This rod turns a piston's push into the swing of a gripping jaw. Datum: the rod's shoulder in the piston, z forward, y toward the jaw's hinge; positions at rest.

- Piston: 6 mm H7 seat, 2.5 mm deep, then M4 thread 9.8 mm deep.
- Guide: 6 mm bush from z 22 to 28. Stroke 17.5 mm.
- The jaw's 3 mm hardened drive pin starts at y −0.52, z 33.25. It circles the hinge (y 7.5, z 42) at 11.87 mm through 95 degrees, and so moves back to y −4.37 and returns.
- The pin crosses a 3.6 mm fork with a round arch, whose crown is 1.8 mm beyond the hinge. With the jaw shut, the fork straddles the rod down to 4.3 mm below the pin's centre.
- Room in y: −7.5 to 5.6, above a floor at z 29.
- Push on the pin: up to 141 N. Near shut, 93 N must give the jaw 0.7 N m, friction included.
- The piece also pulls the jaw open. Greased; 2,000 a year.

Pin and slot meet along a line 3.4 mm long. At 141 N the pressure is √(141 × 113,000 / (π × 3.4 × 1.5)) ≈ 1,000 MPa, so the piece is stainless 420, hardened round the slot. Stud and rod are turned; blade and slot are milled.

The 3.1 mm slot falls 5 degrees toward the hinge. That lengthens the lever near shut from 8.0 to 8.8 mm: 93 N gives 0.82 N m before friction. The slot is open at the back, so the blade hooks over the pin, and it runs 1.6 mm past the pin's rearmost centre.

Below the slot, 2 mm of metal pushes the pin; above it, a 3.2 mm tongue pulls the jaw open.

The blade is 3.4 mm thick, with 0.1 mm play on each side in the fork. Its top front corner has a 4 mm radius, because a square one would strike the fork's arch in mid-swing.

The part in build123d (millimetres):

```python
"""Blade, with z = 0 at the rod's shoulder. HINGE_Z, DRIVE_Z and BLADE_Z count from the gripper's rear face."""

import math
from build123d import *

BARREL_Z = 13
BARREL_L = 55
BLOCK_Z = 76.5
BLOCK_H = 9
NECK_Z = BARREL_Z + BARREL_L
BLOCK_TOP = BLOCK_Z + BLOCK_H
PLUG_L = 7
SWING = 95
STROKE = 17.5
HINGE_INSET = 2.5  # from the top and the front of the block that holds the hinge
HEAD_W = 20
HINGE_Y, HINGE_Z = HEAD_W / 2 - HINGE_INSET, BLOCK_TOP - HINGE_INSET
CRANK_Z = -STROKE / 2
CRANK_Y = CRANK_Z / math.tan(math.radians(SWING / 2))
DRIVE_Y, DRIVE_Z = HINGE_Y + CRANK_Y, HINGE_Z + CRANK_Z
SPRING_SEAT_L = 3
SEAT_Z = NECK_Z - PLUG_L + SPRING_SEAT_L
BUSH_ID = 6
BUSH_FLANGE_T = 1
BUMPER_T = 2
BUMPER_Z = SEAT_Z - BUSH_FLANGE_T - STROKE - BUMPER_T
FORK_W = 3.6
PISTON_Z = BARREL_Z + PLUG_L
PISTON_L = BUMPER_Z - PISTON_Z
ROD_SEAT_L = 2.5
BLADE_Z = PISTON_Z + PISTON_L - ROD_SEAT_L
ROD_D, ROD_CHAMFER = BUSH_ID - 0.02, 0.3  # f7, Ra 0.4
STUD_D = 4
STUD_L = 8.5
STUD_CHAMFER = 0.5
STUD_RELIEF_D, STUD_RELIEF_W = 3, 1.5
CENTRE_L, CENTRE_ANGLE = 1.2, 60  # centre hole
BLADE_T, BLADE_FRONT, HOOK_BACK = FORK_W - 0.2, 5.2, 6  # the slot runs on 1.6 past the drive pin's travel
SLOT_W, SLOT_RUN_OUT = 3.1, 0.6  # hardened and greased
SLOT_LEAN = 5  # falls toward the hinge, which makes the lever 8.8 long where the jaw grips
TONGUE_T, LIP_T = 3.2, 2  # above and below the slot
FLAT_L = 1.3  # the flats run on down the rod, clear of the shut jaw's fork
BLADE_CORNER_R, BLADE_LEAD = 4, 0.5  # the corner clears the fork's arch
SLOT_Z = DRIVE_Z - BLADE_Z
ROD_L = SLOT_Z - SLOT_W / 2 - LIP_T
BLADE_L = SLOT_Z + SLOT_W / 2 + TONGUE_T
SLOT_WAY = Vector(1, 0).rotate(Axis.Z, -SLOT_LEAN)
SLOT_END = Vector(DRIVE_Y, SLOT_Z) + SLOT_WAY * SLOT_RUN_OUT


def half_section(outline):
    """The face in the XZ plane that a turned piece is revolved from; outline is [(radius, z), ...]."""
    with BuildSketch(Plane.XZ) as section:
        with BuildLine():
            Polyline(outline, close=True)
        make_face()
    return section.sketch


def blade_section():
    """The blade from above; the edges that go first into the fork are chamfered."""
    with BuildSketch() as outline:
        with Locations((0, BLADE_FRONT)):
            Rectangle(BLADE_T, BLADE_FRONT + HOOK_BACK, align=(Align.CENTER, Align.MAX))
        chamfer(outline.vertices().group_by(Axis.Y)[0], BLADE_LEAD)
    return outline.sketch


centre = [(0, CENTRE_L - STUD_L), (CENTRE_L * math.tan(math.radians(CENTRE_ANGLE / 2)), -STUD_L)]
stud = [(STUD_D / 2 - STUD_CHAMFER, -STUD_L), (STUD_D / 2, STUD_CHAMFER - STUD_L), (STUD_D / 2, -STUD_RELIEF_W),
        (STUD_RELIEF_D / 2, -STUD_RELIEF_W), (STUD_RELIEF_D / 2, 0)]
rod = [(ROD_D / 2 - ROD_CHAMFER, 0), (ROD_D / 2, ROD_CHAMFER), (ROD_D / 2, ROD_L), (0, ROD_L)]
with BuildPart() as blade:
    revolve(half_section(centre + stud + rod), Axis.Z)
    with BuildSketch(Plane.XY.offset(ROD_L)):  # flats
        Circle(ROD_D)
        Rectangle(BLADE_T, 2 * ROD_D, mode=Mode.SUBTRACT)
    extrude(amount=-FLAT_L, mode=Mode.SUBTRACT)
    with BuildSketch(Plane.XY.offset(ROD_L)):  # blade
        add(blade_section())
    extrude(amount=BLADE_L - ROD_L)
    fillet(blade.edges().group_by(Axis.Z)[-1].sort_by(Axis.Y)[-1], BLADE_CORNER_R)
    with BuildSketch(Plane.YZ):  # cross slot for the drive pin, open to the back
        SlotCenterPoint(SLOT_END - SLOT_WAY * HOOK_BACK, SLOT_END, SLOT_W)
    extrude(amount=BLADE_T, both=True, mode=Mode.SUBTRACT)

result = blade.part
```
